- Purpose: a sliding foot under the crosshead that a lifting screw draws along inside a pallet truck's fork. It carries the crosshead and keeps it from turning with the screw.
- Above: the crosshead's flat steel underside, 26 mm above the floor and 40 mm long in the sliding direction. It can be drilled and tapped 8 mm deep.
- Below: a stainless steel track, 16 mm wide and 80 mm long, its face 19 mm above the floor.
- Travel: the crosshead's middle moves 22.3 mm either way from the track's middle.
- Load on one pad: about 1 kN with full payload, 2.2 kN at the drive's limit.
- Some dust; greased only at service, with the fork open.
- 60 lifts a day for eight years; 800 pads a year.

The pad fills the 7 mm between crosshead and track, and uses the full 16 x 40 mm that they offer. Phosphor bronze runs well on stainless steel with little grease, and it wears before the track does.

Two M4 countersunk screws, 22 mm apart, hold it from below. Their seats open to 11 mm at the running face, so the heads lie 1 mm under it. That millimetre can wear away before a screw touches the track. The two seats leave about 450 mm² of face. The load peaks with the fork lowered, at one end of the travel, where about 410 mm² of that lies on the track, so 2.2 kN makes 5.4 MPa.

At each end of the travel the pad runs 2.3 mm past the track, so no worn step forms there to catch it. The pad is milled from bar, with 2 mm corner radii.

The part in CadQuery (millimetres):

```python
"""Crosshead pad, drawn upside down: z = 0 lies against the crosshead, and the running face is on top."""

import cadquery as cq

CLEAR = {3: 3.4, 4: 4.5, 5: 5.5, 6: 6.6, 8: 9}
BOTH = (-1, 1)
FLOOR = 16
TRACK = (16, 80, 3)
CROSSHEAD_T = 40
WING_Z = 26
PAD_SCREWS = 22
PAD_SINK = 11

t = WING_Z - FLOOR - TRACK[2]
pad = (
    cq.Workplane("XY")
    .rect(TRACK[0], CROSSHEAD_T)
    .extrude(t)
    .edges("|Z")
    .fillet(2)
    .faces(">Z")
    .workplane(origin=(0, 0, t))
    .pushPoints([(0, s * PAD_SCREWS / 2) for s in BOTH])
    .cskHole(CLEAR[4], PAD_SINK, 90)  # the heads lie 1 under the running face
)

result = pad
```
